- The pressing end of a 20 t workshop press: it meets bearings, shafts and drifts, and keeps them off the ram.
- It fits the ram's lower end: a spigot 31.8 mm across and 20 mm long, below a flat shoulder whose outer edge is at 45.8 mm.
- A groove 7 mm wide runs round the spigot, centred 10 mm below the shoulder, with its root at 29 mm. It is meant for an M6 set screw.
- The head of the return spring's bolt sits in the spigot's end, so the part has to come off for service.
- Up to 209 kN upward, sometimes on a small area in the middle.
- Tall work leaves at most 70 mm below the shoulder.
- Used in damp rooms, with oily hands.
- Quantity: 1,500 a year.

The force should go into the ram's shoulder and not its spigot. The bore is therefore 21 mm deep, 1 mm deeper than the spigot is long. The ring of contact is 846 mm², so 209 kN gives 247 MPa.

A narrow drift puts the load on the middle of the floor, over the bore. With 21 mm of steel there, the shear round the bore is 209,000 / (π × 32 × 21) = 99 MPa. Bore and floor make the cap 42 mm long, well inside the 70 mm available.

C45 is turned from bar and induction-hardened on the working face, because work and drifts would dent it soft. Zinc plating deals with the damp.

The 32 mm bore slips over the spigot with 0.2 mm of play. One M6 screw is enough, since it carries only the cap's own half kilogram. The lower 15 mm is a 50 mm rim, knurled so that oily fingers can hold it.

The model, in CadQuery:

```python
"""Ram cap."""

import cadquery as cq

RAM_D = 48
SPIGOT_D = 32
SPIGOT_L = 20
SET_SCREW_Z = -10
RAM_CAP_L, RAM_CAP_RIM_D, RAM_CAP_RIM_L = 42, 50, 15

cap = (
    cq.Workplane("XY", origin=(0, 0, -RAM_CAP_L))
    .circle(RAM_CAP_RIM_D / 2).extrude(RAM_CAP_RIM_L)  # knurled
    .faces(">Z").workplane()
    .circle(RAM_D / 2).extrude(RAM_CAP_L - RAM_CAP_RIM_L)
    .edges(">Z or <Z").chamfer(1)
    .faces(">Z").workplane()
    .hole(SPIGOT_D, SPIGOT_L + 1)
)

set_screw = (
    cq.Workplane("YZ", origin=(-RAM_D / 2, 0, SET_SCREW_Z))
    .circle(6 / 2).extrude(10)  # M6
)

result = cap.cut(set_screw)
```
